- Catches what drips from twelve vent spouts and leads it to a hose, inside a module that tips back by up to 30° (rear edge down).
- Datum: middle of the instrument's front edge on the bench, module level; x right, y back, z up.
- Spouts: 3.2 mm tubes ending at z 345, y 270, at x ±29 and every 49 mm out to ±274. Their ends must stay in free air.
- Supports: two M4 standoffs, tops at z 324, at x ±292, y 266.
- Hose barb: M8, 8 mm of thread, 4.5 mm bore, facing rearward on x 0, z 331.5.
- Free space: y 253 to 308, below z 345.
- Liquids: buffers with up to half ethanol, at up to 40 °C.
- Required: 120 a year.

One open trough under all the spouts needs no joints. It is cut from polypropylene plate, which stands alcohol and buffer, and measures 600 x 40 x 20 mm. Its rim lies 1 mm below the spouts, so they end in air and cannot suck liquid back.

The pocket is 17 mm deep over a 3 mm floor. At full tilt a drop drifts about 10 mm rearward as it falls, and the pocket reaches 10 mm behind the spouts even at its ends.

The rear wall is a shallow V, 10 mm deeper at the middle than at the ends. Tipped 30°, that gives 5 mm of fall towards the barb from each side. A few drops stay below the barb's bore. The wall is still 8 mm thick at the middle, which the barb's thread needs. The solid ends take the two screws.

The right-hand screw sits in a slot of 4.5 x 7.5 mm along x, as two round holes would leave too little room for warmth. Polypropylene grows by about 0.15 mm per metre and kelvin, the aluminium plate under the standoffs by 0.023: over 584 mm and from 20 to 40 °C that is 1.5 mm of difference, and 4.5 mm holes on M4 screws give 0.5 mm. The gutter would bow, which upsets its fall and the 1 mm under the spouts. From its middle, the slot gives 1.75 mm each way. Its screw is tightened only lightly, so that the gutter can slide under the head, and thread locker keeps it from working loose.

The part in CadQuery (millimetres):

```python
"""Overflow gutter. Open on top. Its rear wall is a shallow V, so that it runs empty whenever the module tilts."""

import cadquery as cq

PLATE_Z = 308
SPACER_L = 16
GUTTER, GUTTER_FRONT, GUTTER_WALL, GUTTER_VEE = (600, 40, 20), 258, 3, 10  # the spouts end above its rim
BARB_L = 8
THREAD = {2.5: (0.45, 2.9, 2, 4.5), 3: (0.5, 3.4, 2.5, 5.5), 4: (0.7, 4.5, 3, 7), 5: (0.8, 5.5, 4, 8.5), 6: (1, 6.6, 5, 10), 8: (1.25, 9, 6, 13)}

GUTTER_Z = PLATE_Z + SPACER_L
GUTTER_DRAIN = (0, GUTTER_FRONT + GUTTER[1], GUTTER_Z + GUTTER_WALL + 4.5)
GUTTER_SCREWS = [(x, GUTTER_FRONT + 8, GUTTER_Z) for x in (8 - GUTTER[0] / 2, GUTTER[0] / 2 - 8)]

half, front, apex = GUTTER[0] / 2 - 16, GUTTER_FRONT + GUTTER_WALL, GUTTER_DRAIN[1] - BARB_L
fixed, sliding = GUTTER_SCREWS

body = (
    cq.Workplane("XY", origin=(0, GUTTER_FRONT, GUTTER_Z))
    .box(*GUTTER, centered=(True, False, False))
    .edges("|Z")
    .fillet(3)
)

trough = (
    cq.Workplane("XY", origin=(0, 0, GUTTER_Z + GUTTER_WALL))
    .polyline([
        (-half, front),
        (half, front),
        (half, apex - GUTTER_VEE),
        (8, apex),
        (-8, apex),
        (-half, apex - GUTTER_VEE),
    ])
    .close()
    .extrude(GUTTER[2] - GUTTER_WALL)
    .edges("|Z and (<X or >X)")
    .fillet(6.5)
)

drain = cq.Workplane("XZ", origin=GUTTER_DRAIN).circle(8 / 2).extrude(BARB_L)

screw_hole = cq.Workplane("XY", origin=fixed).circle(THREAD[4][1] / 2).extrude(GUTTER[2])

# a slot, as the warm gutter outgrows the plate under it
screw_slot = (
    cq.Workplane("XY", origin=sliding)
    .box(7.5, THREAD[4][1], GUTTER[2], centered=(True, True, False))
    .edges("|Z")
    .fillet(2)
)

result = body.cut(trough).cut(drain).cut(screw_hole).cut(screw_slot)
```
